Three of these stand between the magnet and the fixed plate of a holding brake, on a circle of 86 mm, so 9,000 are needed a year. From the magnet's face to the plate is 13.15 mm, of which a shim takes 0.5 mm; the shim is 4 × 8 mm and is changed to set the brake's gap. An M4 screw passes through and clamps with about 3.1 kN. The brake's armature slides along the three parts by up to 0.45 mm and leans on each with 81 N in the turning direction; its slots will be cut 0.2 mm wider than the part. The disc drags on the fixed plate just as hard, which puts another 81 N on each part through its shim. A disc 76 mm across turns inside the circle and must stay at least 1 mm away.

This is a column, a guide and a length standard in one, made in thousands. Free-cutting steel bar, turned and parted off, is the cheap way. The ends are then faced to 12.65 mm, because the length sets the brake's gap.

The outside is 7 mm, which leaves 1.5 mm to the turning disc. The 4.2 mm bore locates closely on the M4 screw and leaves a 1.4 mm wall.

The outer edges have 0.3 mm chamfers, so the end face is 6.4 by 4.2 mm, or 18 mm². The screw presses it to about 170 MPa, which drawn bar stands. Friction under that clamp is over 400 N, well above the 162 N that armature and plate together bring to the spacer's foot, so the spacer does not shift.

The part in CadQuery (millimetres):

```python
"""Brake spacer."""

import cadquery as cq

BRAKE_GAP = 0.25  # set again when it has worn to 0.45
SHIM = (4.06, 8, 0.5)  # DIN 988, chosen from 0.1 to 1 thick to set the gap
ARMATURE_T = 6
DISC_T = 1.9
LINING_T = 2.5
SPACER_D = 7
SPACER_BORE = 4.2
SPACER_EDGE = 0.3
SPACER_L = BRAKE_GAP + ARMATURE_T + DISC_T + 2 * LINING_T - SHIM[2]

result = (
    cq.Workplane("XY")
    .circle(SPACER_D / 2)
    .extrude(SPACER_L)
    .edges("%CIRCLE")
    .chamfer(SPACER_EDGE)
    .faces(">Z")
    .workplane(origin=(0, 0, SPACER_L))
    .hole(SPACER_BORE)
)
```
